Wrist cables, a bundle 16 mm thick, run through the middle of a robot's roll joint, where a gear case full of grease surrounds them and must stay closed at both ends. Take the reducer's output face as datum: ahead of it the forearm has a recess 58 mm across and 10 deep, with three 4.5 mm holes on a 46 circle through its floor; behind it the reducer's input, with a 36 mm bore, spins fast round the part, and a fixed lip seal for a 30 mm shaft sits from 82 to 89, with the wall's end face at 95.5 round the part, and at 93 beside it, where a motor sits. The output has a 45 mm hole and screws from 67 mm diameter outwards. The part turns with the forearm, at 273°/s; 400 a year.

A plain tube with a flange can guard the cables and seal both ends. The tube is 30 mm outside, to suit the seal, and 25 inside, so the bundle has room for a bush in each mouth. The spinning input clears it by 3 mm. With the flange it is 102 long and ends 3 mm past the seal, 3.5 short of the wall's end.

The flange fills the recess. A rebate on its rim holds a 53 × 2 O-ring against the output face, between the 45 mm hole and the screws. Three M4 threads take screws from the forearm side; they are blind, so grease can't creep along them.

At 273°/s the seal's lip slides at only 70 mm/s, so C45 needs no hardening. The lip's track must still be ground without feed after turning, to Ra 0.2 to 0.8, because a turning spiral would carry grease past the lip and wear it. Turning from bar makes tube and flange in one piece, with no weld to leak or distort.

The model, in CadQuery:

```python
"""J4 cable tube."""

import math
import cadquery as cq

FIT = 0.04  # comes off spigots and shafts that slide in: to 100 across
LEAD = 0.5  # lead-in chamfer of seats and spigots
PITCH = {3: 0.5, 4: 0.7, 5: 0.8, 6: 1, 8: 1.25, 10: 1.5, 12: 1.75}
RING_GROOVE = (2.7, 1.55)
COLLAR_X = 215
J4_MOTOR_X = 122
J4_TUBE_D = 30
J4_TUBE_BORE = 25
J4_TUBE_FLANGE = 58
J4_TUBE_PCD = 46
J4_TUBE_SEAT, J4_TUBE_PLAY, J4_TUBE_RING = 10, 0.1, 53  # depth of the flange's recess in the forearm, its play there, and the O-ring on its rim


def turned(profile):
    """A solid of revolution about Z from (radius, height) points."""
    return cq.Workplane("XZ").polyline(profile).close().revolve(360, (0, 0, 0), (0, 1, 0))


def spigot_r(d):
    """The radius of what slides into a seat."""
    return (d - FIT) / 2


def tap_profile(d, depth):
    """A tapped hole that runs up from its mouth at z = 0."""
    r, core = d / 2, round(d - PITCH[d], 1) / 2
    pilot_depth = depth + 2.5 * PITCH[d]  # how deep the tap drill goes
    point = math.tan(math.radians(20))
    return [(0, 0), (r, 0), (r, depth), (core, depth), (core, pilot_depth), (0, pilot_depth + core * point)]


J4_TUBE_L = COLLAR_X + J4_TUBE_SEAT - J4_MOTOR_X - 1


def j4_tube_profile():
    """It closes the J4 gear case at both ends: the lip seal runs on its tail, and the O-ring in its flange's rebate bears on the reducer's output, inside the bolt circle. Drawn from the floor of the forearm's recess, 10 ahead of the output face, with z running back to the tail."""
    r, inner, flange = spigot_r(J4_TUBE_D), J4_TUBE_BORE / 2, (J4_TUBE_FLANGE - J4_TUBE_PLAY) / 2
    floor, face = J4_TUBE_SEAT - RING_GROOVE[1], J4_TUBE_SEAT - J4_TUBE_PLAY
    return [(inner + 1, 0), (flange - LEAD, 0), (flange, LEAD), (flange, floor), (J4_TUBE_RING / 2, floor), (J4_TUBE_RING / 2, face), (r, face),
            (r, J4_TUBE_L - 2), (r - 0.7, J4_TUBE_L), (inner + 0.7, J4_TUBE_L), (inner, J4_TUBE_L - 0.7), (inner, 1)]


def make_j4_cable_tube():
    tap = turned(tap_profile(4, 5.5)).val()  # blind, so that no grease creeps along the screws
    taps = cq.Workplane("XY").polarArray(J4_TUBE_PCD / 2, 0, 360, 3).eachpoint(lambda loc: tap.moved(loc))
    return turned(j4_tube_profile()).cut(taps)


result = make_j4_cable_tube()
```
